The gate valve's flat vacuum case has two broad sides, and this piece serves as both. One is the gate's seat; the other backs the wheels that press the gate home. Datum: the port axis, x along the case.

- Outside: a port flange, 165 mm across with a 102 mm bore, on the axis.
- Inside: a U-shaped rim, 3 mm thick, round a channel 136 mm wide. It runs from x = −63.5, with inside corners of 4 mm radius, to a mouth flange at x = 195.
- The gate's 3 mm O-ring presses on a 108 mm circle.
- Wheels 6 mm wide roll at y = ±58.4 and stop at x = −11.6 and 16.4, with 400 N on each.

Air presses from outside with 1 bar against high vacuum. The case is baked at 150 °C. Up to 8 mm is free between port flange and channel. We need 600 a year.

One flat plate can be seat and track if nothing breaks its inner face round the bore. I make it of 304, 4 mm thick. As an endless strip clamped across the 136 mm channel it sees 0.1 × 136² / (2 × 4²) = 58 MPa and bends about 0.08 mm.

The outline is laser-cut, 263 × 145 mm. It stands 1.5 mm outside the rim at the sides and the closed end, which leaves a ledge for stitch welds before brazing. The end corners have 8.5 mm radius, so the ledge runs evenly round the rim's bend.

The laser leaves 0.3 mm all round the bore, which is then milled to 102 mm. A 0.5 mm chamfer on the vacuum side takes the edge to 103 mm across, still inside the O-ring. The wheels' inner edges run at 55.4 mm, clear of that edge, and stop where the port flange backs the plate. Seat and track are lapped after brazing, when heat can no longer move them.

The model, in CadQuery:

```python
"""Case wall. Vacuum side on z = 0. Round the port it is the gate's seat in one wall, and the wheels' track in the other."""

import cadquery as cq

BORE = 102
SEAT_EDGE = 0.5
CASE_W = 145
CASE_END = -68
CASE_MOUTH = 195
WALL_T, RIM_T, RIM_R, LEDGE = 4, 3, 4, 1.5
stock = 0

wall = (
    cq.Workplane("XY")
    .box(CASE_MOUTH - CASE_END, CASE_W, WALL_T, centered=(False, True, False))
    .translate((CASE_END, 0, 0))
    .edges("|Z and <X")
    .fillet(RIM_R + RIM_T + LEDGE)
    .faces("<Z")
    .workplane(origin=(0, 0, 0))
    .hole(BORE - 2 * stock)
)
if not stock:
    wall = wall.faces("<Z").edges(cq.selectors.RadiusNthSelector(-1)).chamfer(SEAT_EDGE)

result = wall
```
